- Structural ring round the turning pod of a small robot's steered wheel; it sets the circle on which the pod's bearings stand.
- Datum: steering axis, z = 0 at the ring's underside, headings from the front, positive to the right.
- Five stations at radius 42.5, 72° apart from heading 0. At each, an M5 screw carries a 5 x 13 x 4 bearing at z 3.8 to 7.8, slid in from outside, and another below, under a 0.6 spacer.
- Pod flange: radius 37.4, turning.
- Layer above, at z 8.4: peg holes and slots, 2.6 wide, at radius 43.5, ±58° and ±172°.
- Guard below: 2.4 pegs at radius 43.5, ±45°, spacing uncertain by 0.37. M4 screws pass at radius 43.4, ±35.5°.
- A pinion neck, 16.4 across, turns at x -44.5, y 14.5 (y to the rear). The pinion's lower end runs on a steady pin in the guard.
- An axle plug 8 wide, reaching up to z 5.0, must come out at the rear.
- Sideways load 25 N; dry, dusty rooms; 40 a year.

The accurate feature here is the bearing circle; the rest is clearance. So the ring is a PETG filament print, and its five 5.1 mm screw holes are drilled afterwards in one jig, which takes the printer's scatter out of the circle. The model shows the ring as printed, with these holes at 4.4 mm, which leaves 0.35 mm all round for the drill. Printed at 5.1 mm, they would leave the drill nothing to cut on one side, so the scatter would stay.

It is printed underside down, with windows and pads looking up. Each window is 16.4 mm wide, so a 13 mm bearing slides in from outside with 1.7 mm to spare on either side. A 3.2 mm floor and a 0.6 mm pad put the upper bearing at z 3.8.

The bore of 38.1 mm radius clears the flange by 0.7. The pinion's neck would cut through the wall, so a loop of 12.4 mm radius carries the wall round it, with 0.8 mm of clearance. At the rear, a gate 9.4 wide and 5.6 high lets the plug out and leaves 2.8 mm of ring above.

Pegs stand on the top face. Underneath, a round hole on the left locates the guard and a slot on the right takes up the scatter.

The model, in CadQuery:

```python
"""Housing ring. Each window holds an upper station bearing; the lower one hangs under the window's floor. Its five holes set the steering bearing's circle."""

import cadquery as cq
from math import cos, radians, sin, sqrt

EDGE = 0.4
CLEAR = {3: 3.3, 4: 4.4, 5: 5.3}  # clearance holes
PEG_D, PEG_H, PEG_HOLE, PEG_DEPTH = 2.4, 1.6, 2.6, 2.2  # pegs that locate the frame's layers, a push fit as printed
PEG_SLOT_L = 3.4  # of a pair of pegs, one stands in a slot, which takes up 0.5 either way in their distance
RING_TEETH, PINION_TEETH, SPUR_M = 48, 14, 1.5
RING_SHIFT, PINION_SHIFT = -0.2, 0.4  # profile shifts of the pod's ring gears and the pinions; with the teeth, they set the pinion's distance from the steering axis
HOUSING_H = 8.4
HOUSING_R = 47.5
HOUSING_IN_R = 38.1
HUB_LOOP_R = 12.4
AXLE_GATE = (9.4, 5.6)
WINDOW_W, WINDOW_FLOOR, WINDOW_BLEND, PAD_D, PAD_H = 16.4, 3.2, 0.6, 7.4, 0.6
STATION_HOLE = 4.4  # as printed; drilled to 5.1 in a jig
STATION_R, STATIONS = 42.5, (0, 72, 144, -144, -72)
PEG_R, FRONT_ARC_PEG, REAR_ARC_PEG, SKID_PEG = 43.5, 58, 172, 45
ARCH_SCREW_R = 43.4
FRONT_LEG = 35.5
MOTOR_R, MOTOR_HEADING = SPUR_M * ((RING_TEETH + PINION_TEETH) / 2 + RING_SHIFT + PINION_SHIFT), 108
PINION_NECK_D = 16.4


def polar(r, heading):
    return (r * sin(radians(heading)), -r * cos(radians(heading)))


def both_sides(points):
    return [(side * x, y) for x, y in points for side in (1, -1)]


STATION_XY = [polar(STATION_R, a) for a in STATIONS]
LEFT_MOTOR = both_sides([polar(MOTOR_R, MOTOR_HEADING)])[1]
MOTOR_TURN = MOTOR_HEADING - 90
FRONT_LEG_XY = both_sides([polar(ARCH_SCREW_R, FRONT_LEG)])
FRONT_ARC_PEG_XY, REAR_ARC_PEG_XY = both_sides([polar(PEG_R, FRONT_ARC_PEG)]), both_sides([polar(PEG_R, REAR_ARC_PEG)])
SKID_PEG_XY = both_sides([polar(PEG_R, SKID_PEG)])


def holes(points, d, depth, lead=0.3):
    """The rooms of holes that run up from z = 0, with a lead-in."""
    return (
        cq.Workplane("XY")
        .pushPoints(points)
        .circle(d / 2)
        .extrude(depth)
        .pushPoints(points)
        .circle(d / 2 + lead)
        .extrude(lead, taper=45)
    )


def peg_slot(point, lead=0.3):
    """The room for a peg that only clocks: a slot along x that runs up from z = 0."""
    return (
        cq.Workplane("XY")
        .pushPoints([point])
        .slot2D(PEG_SLOT_L, PEG_HOLE)
        .extrude(PEG_DEPTH)
        .pushPoints([point])
        .slot2D(PEG_SLOT_L + 2 * lead, PEG_HOLE + 2 * lead)  # lead-in
        .extrude(lead, taper=45)
    )


def window():
    """The room of a window on +x, with its jambs blended into the wall's outside."""
    blend_y = WINDOW_W / 2 + WINDOW_BLEND
    blend_x = sqrt((HOUSING_R - WINDOW_BLEND) ** 2 - blend_y**2)
    k = HOUSING_R / (HOUSING_R - WINDOW_BLEND)
    inside, outside = STATION_R - WINDOW_W / 2, STATION_R + WINDOW_W / 2
    return (
        cq.Workplane("XY", origin=(0, 0, WINDOW_FLOOR))
        .moveTo(inside, 0)
        .lineTo(inside, WINDOW_W / 2)
        .lineTo(blend_x, WINDOW_W / 2)
        .tangentArcPoint((k * blend_x, k * blend_y), relative=False)
        .lineTo(outside, k * blend_y)
        .lineTo(outside, 0)
        .mirrorX()
        .extrude(HOUSING_H)
    )


ring = cq.Workplane("XY").circle(HOUSING_R).extrude(HOUSING_H).edges("%CIRCLE").chamfer(0.3)

# a loop round the bottom pinion's neck
motor = cq.Workplane("XY", origin=(*LEFT_MOTOR, 0)).transformed(rotate=(0, 0, -MOTOR_TURN))
ring = (
    ring.union(motor.circle(HUB_LOOP_R).extrude(HOUSING_H))
    .cut(motor.circle(PINION_NECK_D / 2 + 0.8).extrude(HOUSING_H))
    .cut(motor.box(PINION_NECK_D, PINION_NECK_D - 3, HOUSING_H, centered=(False, True, False)))
)
ring = ring.cut(cq.Workplane("XY").circle(HOUSING_IN_R).extrude(HOUSING_H))

# plug and axle come out through this gate when the tyres are changed
ring = ring.cut(
    cq.Workplane("XY", origin=(0, STATION_R, 0)).box(AXLE_GATE[0], WINDOW_W, AXLE_GATE[1], centered=(True, True, False))
)

for heading in STATIONS:
    ring = ring.cut(window().rotate((0, 0, 0), (0, 0, 1), heading - 90))
pads = cq.Workplane("XY", origin=(0, 0, WINDOW_FLOOR)).pushPoints(STATION_XY).circle(PAD_D / 2).extrude(PAD_H)
ring = ring.union(pads).cut(holes(STATION_XY, STATION_HOLE, HOUSING_H))

ring = ring.cut(cq.Workplane("XY").pushPoints(FRONT_LEG_XY).circle(CLEAR[4] / 2).extrude(HOUSING_H))
ring = ring.cut(holes(SKID_PEG_XY[1:], PEG_HOLE, PEG_DEPTH)).cut(peg_slot(SKID_PEG_XY[0]))  # round on the steady pin's side

pegs = (
    cq.Workplane("XY", origin=(0, 0, HOUSING_H))
    .pushPoints(FRONT_ARC_PEG_XY + REAR_ARC_PEG_XY)
    .circle(PEG_D / 2)
    .extrude(PEG_H)
    .faces(">Z")
    .edges()
    .chamfer(EDGE)
)
result = ring.union(pegs)
```
